A robot arm has two like links, each a box round the next joint's servo. This part is one side of the box; its twin, turned over, is the other. Datum: the link's own joint axis; x along the link, y across, z up.

1. A fork's flat end is at x = 27.5, with M2 screws coming through at y = 4.95, z = ±4.95.
2. The servo's axis is at x = 80 and its side at y = 12.5. It ends at x = 90.3 and is 26.2 mm high; beyond x = 75.7 its side steps back to y = 11.2. M2 holes: x = 73.1 and 59.8, z = ±11.5. A 20 mm horn and a raised band, |z| < 8.8 back to x = 58.2, stand out.
3. Covers above and below take M2.5 screws at x = 34.2 and 49, z = ±8.2.
4. A 3.9 × 7.2 mm plug passes through the side; a 5 × 12 mm clip sticks at x = 54.
5. Bending: up to 1.2 N·m about y.
6. 1,600 a year.

The same piece has to close the box from either side, so I make it symmetrical about its middle height. It is bent from 1.5 mm aluminium, 29.4 mm high: a foot against the fork, a long side, and a flap round the servo's nose with 0.2 mm to spare.

The foot has two 3.6 mm seats for M2 clinch nuts, since the screws come from the fork's side. The long side is opened for horn and band, and the horn's opening runs on into the bend.

The plug gets a 13 × 8.6 mm window at x = 44. It ends at x = 50.5 and the servo's opening begins at 57.8, which leaves flat metal for the clip.

In the long side the load stands on edge in the sheet. At the servo's screws two sides still have about 3,100 mm⁴, so 1,200 N·mm × 14.7 / 3,100 gives 6 MPa. The foot is bent flatwise and works much harder. Each side takes 600 N·mm on screws 9.9 mm apart, so a screw pulls with up to 61 N, 8.3 mm from the middle of the long side's sheet. Over half the height that gives 61 × 8.3 × 6 / (14.7 × 1.5²) = 92 MPa, about half the yield of 5052-H32, so the foot holds.

The part in CadQuery (millimetres):

```python
"""Arm side. Half of an arm link: a foot for the fork, a side for the servo and a flap round its nose."""

import math
import cadquery as cq

SHEET = 1.5
M2_FREE = 2.4
M25_FREE = 2.9
M2_SEAT = 3.6
SMALL = dict(nose=10.3, tail=24.9, half=13.1, face=12.5, band=13.6, band_half=8.8, band_end=21.8, holes=(6.9, 20.2), across=11.5, seams=(9, -10), recess=0)
HORN_BOLT_R = 7  # standard horn: M2 on a 14 mm circle
HORN_ROOM = 10.5
ARM_LINK = 80
ARM_HALF = 14.7
ARM_FORK_WEB = 27.5
ARM_END = 92
ARM_SIDE = SMALL["face"] + SHEET
ARM_SCREWS = [(x, z) for x in (34.2, 49) for z in (-8.2, 8.2)]
ARM_WEB_HOLE, ARM_END_HOLE = 7, 17.5
ARM_WINDOW = (44, 13, 8.6)


def polar(r, degrees):
    return r * math.cos(math.radians(degrees)), r * math.sin(math.radians(degrees))


def horn_holes(first=0, count=4, step=90):
    return [polar(HORN_BOLT_R, first + k * step) for k in range(count)]


def case_holes(servo):
    return [(along, side * servo["across"]) for along in servo["holes"] for side in (-1, 1)]


def servo_window(servo, half, hole=M2_FREE):
    """What a plate leaves open on a servo's face: horn, raised band and four screws."""
    length = servo["band_end"] + 0.4
    band = (
        cq.Workplane("XZ")
        .center(length / 2, 0)
        .rect(length, 2 * half)
        .extrude(SHEET)
        .edges("|Y and >X")
        .fillet(0.6)
    )
    screws = cq.Workplane("XZ").pushPoints(case_holes(servo)).circle(hole / 2).extrude(SHEET)
    return cq.Workplane("XZ").circle(HORN_ROOM).extrude(SHEET).union(band).union(screws)


gap, bend = 0.75, (ARM_END - 2 * SHEET, ARM_SIDE - 2 * SHEET)

# bent sheet: 2 * SHEET outside radius, SHEET inside
side = (
    cq.Workplane("XY")
    .moveTo(ARM_END, gap + 0.5)
    .lineTo(ARM_END, bend[1])
    .tangentArcPoint((bend[0], ARM_SIDE), relative=False)
    .lineTo(ARM_FORK_WEB + 2 * SHEET, ARM_SIDE)
    .tangentArcPoint((ARM_FORK_WEB, bend[1]), relative=False)
    .lineTo(ARM_FORK_WEB, gap / 3)
    .lineTo(ARM_FORK_WEB + SHEET, gap / 3)
    .lineTo(ARM_FORK_WEB + SHEET, bend[1])
    .tangentArcPoint((ARM_FORK_WEB + 2 * SHEET, ARM_SIDE - SHEET), relative=False)
    .lineTo(bend[0], ARM_SIDE - SHEET)
    .tangentArcPoint((ARM_END - SHEET, bend[1]), relative=False)
    .lineTo(ARM_END - SHEET, gap + 0.5)
    .close()
    .extrude(ARM_HALF, both=True)
)

# servo opening, as far as the bend
past_bend = (
    cq.Workplane("XY")
    .box(5, 4 * SHEET, 2 * ARM_HALF, centered=(False, True, True))
    .translate((bend[0], ARM_SIDE, 0))
)
opening = (
    servo_window(SMALL, SMALL["band_half"] + 0.3, M2_FREE - 0.2)
    .rotate((0, 0, 0), (0, 1, 0), 180)
    .translate((ARM_LINK, ARM_SIDE, 0))
    .cut(past_bend)
)
side = side.cut(opening)

chord = math.sqrt(HORN_ROOM ** 2 - (bend[0] - ARM_LINK) ** 2)  # the horn's opening runs on into the bend
side = side.cut(
    cq.Workplane("XY", origin=(bend[0], bend[1], 0))
    .polyline([(0, 0), polar(5, 40), (0, 5)])
    .close()
    .extrude(chord, both=True)
)

# window and screws in the side
side = side.cut(
    cq.Workplane("XZ", origin=(ARM_WINDOW[0], ARM_SIDE, 0))
    .rect(*ARM_WINDOW[1:])
    .extrude(SHEET)
    .edges("|Y")
    .fillet(1.8)
)
side = side.cut(
    cq.Workplane("XZ", origin=(0, ARM_SIDE, 0))
    .pushPoints(ARM_SCREWS)
    .circle(M25_FREE / 2)
    .extrude(SHEET)
)

# fork web
side = side.cut(
    cq.Workplane("YZ", origin=(ARM_FORK_WEB, 0, 0))
    .circle(ARM_WEB_HOLE / 2)
    .pushPoints(horn_holes(-45, 2))
    .circle(M2_SEAT / 2)
    .extrude(SHEET)
)

# end flap
side = side.cut(
    cq.Workplane("YZ", origin=(ARM_END, 0, 0))
    .circle(ARM_END_HOLE / 2)
    .extrude(-SHEET)
)

result = side
```
